Design the frame of a fold-down airlock door. Datum: hinge axis and centreline.

The airlock's front face is 22.5 mm behind the axis; the door's sealing face stops 1.5 mm short of it. A glass, 344 wide x 338 high x 12 mm, lies flush in the sealing face, from 3 mm above the axis. It covers the airlock's opening, and the seal pushes on it with 221 N. In use there is 68 kPa of vacuum behind it.

Hinge brackets stand 442 mm apart; their slots let the axis slide 1.5 mm back, so that the front takes the vacuum's load and not the hinges. Two torque inserts, 14 mm across and 35 long, press in on the axis. Clamps with 21.9 mm spigots pass through at ±171, 354 up. A 6 x 3 mm magnet sits in the sealing face at +10, 379 up. The fascia above has an arched lower edge, 392 up at the sides and 425 in the middle. A porch lies 20 mm below the axis, in front of the shut door and under the open one. The user needs a grip. 100 a year.

The glass overlaps the airlock's opening, so vacuum presses it straight on to the airlock's front. The frame only carries the seal's 221 N and handling, and ABS is enough. At 100 a year it is routed from plate on both sides; a mould would not pay.

It is 35 mm thick: 21 mm behind the hinge axis, as the front's position asks, and 14 in front, which leaves at least 7 mm of wall round each insert and clears the porch. At 438 mm wide it has 2 mm to each bracket. Its top follows the fascia's arch 2 mm below.

The glass pocket is 12 mm deep with 1.5 mm of room all round for sealant. The window is 300 x 280 mm, so at least 22 mm of frame backs the glass, and a 24 mm bevel opens the view.

As the door folds, its lower inner corner would swing 25 mm from the axis and strike the front. A chamfer of 9 mm both ways would cut that to 21.6. This would clear the front while the axis is 22.5 mm from it, but a push to shut the door can slide the axis back to 21 mm, and the corner would then rub by 0.6 mm. So the chamfer is 9 mm deep but reaches 14 mm up the sealing face, level with the axis: its upper edge swings at 21 mm and moves away from the front as soon as the door opens. That leaves 1.5 mm of sealing face below the glass pocket, enough to hold the sealant. A scoop 22 mm deep, undercut at the top, gives the fingers a hold.

CAD program (CadQuery, mm):

```python
"""Outer door. x runs from the centreline, y up from 61 mm below the hinge axis,
z forward from the sealing face, which is 21 mm behind the axis."""

from math import radians, tan
import cadquery as cq

SPIGOT_D = 22
REED_OFFSET = 10
LOCK_IN = 150
DOOR_W, DOOR_T, DOOR_Z, DOOR_TOP, ARCH, PIVOT, PIVOT_Z = 438, 35, 47, 451, 33, 14, 61
WINDOW, BEVEL, BEVEL_ANGLE, GLASS, GLASS_T = (-LOCK_IN, LOCK_IN, 90, 370), 24, 30, (-172, 172, 64, 402), 12
DOOR_KNOBS, DOOR_SENSOR = [(-171, 415), (171, 415)], (0, 440)
SCOOP, SCOOP_RISE, SCOOP_D, LIP_Z, LIP_L, LIP_D, LIP_W = (-143, 143, 422, 436), 14, 22, 446, 60, 24, 10
BARREL_D = 14
BARREL_L = 35


def grow(area, by):
    return area[0] - by, area[1] + by, area[2] - by, area[3] + by


def rounded(area, r):
    x0, x1, y0, y1 = area
    return (
        cq.Sketch()
        .push([((x0 + x1) / 2, (y0 + y1) / 2)])
        .rect(x1 - x0, y1 - y0)
        .reset()
        .vertices()
        .fillet(r)
        .reset()
    )


def arch(half, z0, z1, rise, r, depth):
    """An upright panel whose edge at z1 is an arc."""
    return (
        cq.Workplane("XY")
        .moveTo(half, z1)
        .lineTo(half, z0)
        .lineTo(-half, z0)
        .lineTo(-half, z1)
        .threePointArc((0, z1 + rise), (half, z1))
        .close()
        .extrude(depth)
        .edges("|Z")
        .fillet(r)
    )


BEVEL_D = BEVEL * tan(radians(BEVEL_ANGLE))

door = arch(DOOR_W / 2, DOOR_Z, DOOR_TOP, ARCH, 3, DOOR_T)

window = cq.Workplane("XY").placeSketch(rounded(WINDOW, 9)).extrude(DOOR_T)
bevel = (
    cq.Workplane("XY", origin=(0, 0, DOOR_T - BEVEL_D))
    .placeSketch(
        rounded(WINDOW, 9),
        rounded(grow(WINDOW, BEVEL), 9 + BEVEL).moved(cq.Location(cq.Vector(0, 0, BEVEL_D))),
    )
    .loft(ruled=True)
)
glass = cq.Workplane("XY").placeSketch(rounded(grow(GLASS, 1.5), 21.5)).extrude(GLASS_T)
door = door.cut(window).cut(bevel).cut(glass)

scoop = arch(SCOOP[1], *SCOOP[2:], SCOOP_RISE, 5.5, SCOOP_D).translate((0, 0, DOOR_T - SCOOP_D))
# finger lip
lip = (
    cq.Workplane("XY", origin=(0, LIP_Z, DOOR_T - SCOOP_D))
    .slot2D(LIP_L + LIP_D, LIP_D)
    .extrude(LIP_W)
)
door = door.cut(scoop).cut(lip)

# relieves the corner that swings toward the airlock's front, up to the level of the axis
clearance = (
    cq.Workplane("YZ", origin=(-DOOR_W / 2 - 1, 0, 0))
    .polyline([(PIVOT_Z, 0), (DOOR_Z, 9), (2 * DOOR_Z - PIVOT_Z, 0), (DOOR_Z, -9)])
    .close()
    .extrude(DOOR_W + 2)
)
door = door.cut(clearance)

knobs = cq.Workplane("XY").pushPoints(DOOR_KNOBS).circle(SPIGOT_D / 2).extrude(DOOR_T)
door = door.cut(knobs)

for side in (-1, 1):
    barrel = (
        cq.Workplane("YZ", origin=(side * DOOR_W / 2, PIVOT_Z, DOOR_T - PIVOT))
        .circle(BARREL_D / 2)
        .extrude(-side * (BARREL_L + 1))
    )
    door = door.cut(barrel)

sensor = (
    cq.Workplane("XY")
    .center(DOOR_SENSOR[0] + REED_OFFSET, DOOR_SENSOR[1])
    .circle(6.1 / 2)
    .extrude(3)
)
door = door.cut(sensor)

result = door
```
